Between the motor and the layshaft of a toy tank, 100,000 a year, one free-running gear makes two reductions: 4.2 from the motor's 10-tooth brass pinion and 4 to a 40-tooth gear, all module 0.6 and 20°, with profile shifts of +0.3 and −0.3 on those mates. It turns at about 1,700 rpm on a fixed 2 mm pin, between the pin's head at 0 and a frame wall at 10.2 mm. Along the same line the motor's pinion, 15.6 mm off, covers 0 to 4.9 mm, while the 40-tooth gear, 15 mm off, covers 3.6 to 6.9 mm on a shaft of 2 mm that runs on past the head. The motor's can, 24.2 mm across and in line with its pinion, begins at 7.95 mm and runs on past the wall. A stalled motor puts 13 mN m through it.

The ratios fix a 42-tooth wheel and a 10-tooth pinion, and they share one moulding. This is among the fastest gears in the toy, so I choose PA6, which is quiet against a metal pinion. The load is light: 13 mN m at the small pinion's 3 mm pitch radius is 4.3 N.

The wheel is 2.6 mm wide and sits at the head's end, from 0.2 to 2.8 mm. There the motor's pinion covers all of it, and it stays 0.8 mm clear of the 40-tooth gear's face. Its tip radius of 13 mm passes the neighbouring shaft with 1 mm to spare.

The pinion follows, from 2.8 to 7.6 mm, and overlaps its mate's full width. A plain hub 4.6 mm across then fills the space to the wall, and passes the motor's can with 1.2 mm to spare, where teeth would touch it. The hub makes the bore 9.8 mm long, so the gear can't tilt much on 0.1 mm of play, and leaves 0.4 mm of float. A 1.6 mm web joins rim and hub.

CAD program (CadQuery, mm):

```python
"""Idler gear. Wheel and pinion in one, free on a pin beside the motor. The pin lies along z, with its head at z = -11.8 and the frame wall toward -z."""

import math
import cadquery as cq

RIB = 1.2
DRAFT = 0.6  # degrees, on walls, ribs and bosses
GEAR_PLAY = 0.1
MODULE, PRESSURE_ANGLE, BACKLASH, SHIFT = 0.6, 20, 0.1, 0.3
PINION_TEETH = 10
IDLER_TEETH = 42
ROOT_FLARE = 0.08
BORE_LEAD_IN = 0.3
GEAR_HUB_D, WEB_T = 4.6, 1.6
IDLER_NOSE, IDLER_FROM, IDLER_STEP, IDLER_TO = -21.8, -19.4, -14.6, -12  # z of its hub's end, its pinion's end and its wheel's two faces
PIN_D = 2
SIDES = (-1, 1)


def post(d, root, tip, draft=DRAFT):
    """A round boss or core pin, d across at its tip and drafted toward its root."""
    height = abs(tip - root)
    root_r = d / 2 + math.tan(math.radians(draft)) * height
    cone = cq.Solid.makeCone(root_r, d / 2, height, cq.Vector(0, 0, root), cq.Vector(0, 0, tip - root))
    return cq.Workplane(obj=cone)


def gear_outline(z, teeth, shift, flare=0.0, addendum=1.0, dedendum=1.25):
    """Involute teeth, the first of them on +x."""
    alpha = math.radians(PRESSURE_ANGLE)
    pitch = MODULE * teeth / 2
    base, root, tip = pitch * math.cos(alpha), pitch + MODULE * (shift - dedendum), pitch + MODULE * (shift + addendum)
    thick = MODULE * (math.pi / 2 + 2 * shift * math.tan(alpha)) - BACKLASH

    def polar(r, turn):
        return r * math.cos(turn), r * math.sin(turn)

    def flank(r, way, middle=0.0):
        lean = math.acos(min(base / r, 1))
        turn = middle + way * (thick / 2 / pitch + math.tan(alpha) - alpha - math.tan(lean) + lean)
        return polar(r, turn)

    mid = base + (tip - base) * 0.4
    step = 2 * math.pi / teeth
    outline = cq.Workplane("XY", origin=(0, 0, z)).moveTo(*flank(root, -1, -flare / root))
    for k in range(teeth):
        middle = k * step
        outline = (
            outline.lineTo(*flank(base, -1, middle))
            .threePointArc(flank(mid, -1, middle), flank(tip, -1, middle))
            .threePointArc(polar(tip, middle), flank(tip, 1, middle))
            .threePointArc(flank(mid, 1, middle), flank(base, 1, middle))
            .lineTo(*flank(root, 1, middle + flare / root))
            .threePointArc(polar(root, middle + step / 2), flank(root, -1, middle + step - flare / root))
        )
    return outline.close()


def rim_bore(teeth):
    return MODULE * (teeth - 3) - 2 * RIB


def gear_wheel(teeth, z0, z1, hub_d):
    """A moulded wheel with a web in its middle, between rim and hub."""
    middle = (z0 + z1) / 2
    wheel = gear_outline(z0, teeth, -SHIFT).extrude(z1 - z0)
    for way, face in zip(SIDES, (z0, z1)):
        wheel = wheel.cut(post(rim_bore(teeth), face, middle + way * WEB_T / 2))
        wheel = wheel.union(post(hub_d, middle, face))
    return wheel


pinion = gear_outline(IDLER_FROM, PINION_TEETH, SHIFT, ROOT_FLARE).extrude((IDLER_STEP + IDLER_TO) / 2 - IDLER_FROM)

result = (
    gear_wheel(IDLER_TEETH, IDLER_STEP, IDLER_TO, GEAR_HUB_D)
    .union(pinion)
    .union(post(GEAR_HUB_D, IDLER_FROM, IDLER_NOSE))
    .faces("<Z")
    .workplane(origin=(0, 0, IDLER_NOSE))
    .hole(PIN_D + GEAR_PLAY)
    .edges(
        cq.selectors.BoxSelector(
            (-PIN_D, -PIN_D, IDLER_TO - 0.1), (PIN_D, PIN_D, IDLER_TO + 0.1), boundingbox=True
        )
    )
    .chamfer(BORE_LEAD_IN)
)
```
